When a spraying drone lands on a field edge, its two skids touch first, and one end may hit a furrow before the rest. Two joints, each 42 mm long and made to clamp 18 mm tube, hold the skid at 67 mm to either side of its middle, with 4 mm pegs entering from both sides 20 degrees off level; foam sleeves of 17.5 mm bore and 130 mm length are pushed on flush with each end. The skid may be up to 650 mm long, each end must spring back from 800 N upward, and it lies in wet soil and spray; 400 are needed a year.

An end load of 800 N decides the alloy. I make the skid 568 mm long, so each end stands 196 mm clear of its joint: 157 N·m at the joint's mouth. In an 18 x 2 mm tube that is 432 MPa. 7075-T6 yields at about 500 MPa and springs back, whereas 6061-T6 yields at about 240 MPa and would stay bent.

The length leaves room for both foam sleeves outside the joints and gives the aircraft a long base on uneven ground.

The tube is simply sawn and drilled in a jig. The pegs' holes are 4.3 mm through both walls, 217 mm from each end. They lie 20 degrees off level, near the line where an upward load neither stretches nor squeezes the tube. Anodising guards it against soil and spray. It weighs about 160 g.

The model, in CadQuery:

```python
"""Skid. z runs along it from one end; x is the pegs' line, which lies 20 degrees off level on the aircraft."""

import cadquery as cq

GEAR_D = 18
SKID_L = 568
SKID_WALL = 2
LEG_Y = 67
PEG_HOLE = 4.3
SKID_PEGS = (SKID_L / 2 - LEG_Y, SKID_L / 2 + LEG_Y)


def tube(d, wall, length):
    """A sawn tube along z from 0."""
    return cq.Workplane("XY").circle(d / 2).circle(d / 2 - wall).extrude(length)


stem = tube(GEAR_D, SKID_WALL, SKID_L)

peg_holes = (
    cq.Workplane("YZ")
    .pushPoints([(0, z) for z in SKID_PEGS])
    .circle(PEG_HOLE / 2)
    .extrude(GEAR_D, both=True)
)

result = stem.cut(peg_holes)
```
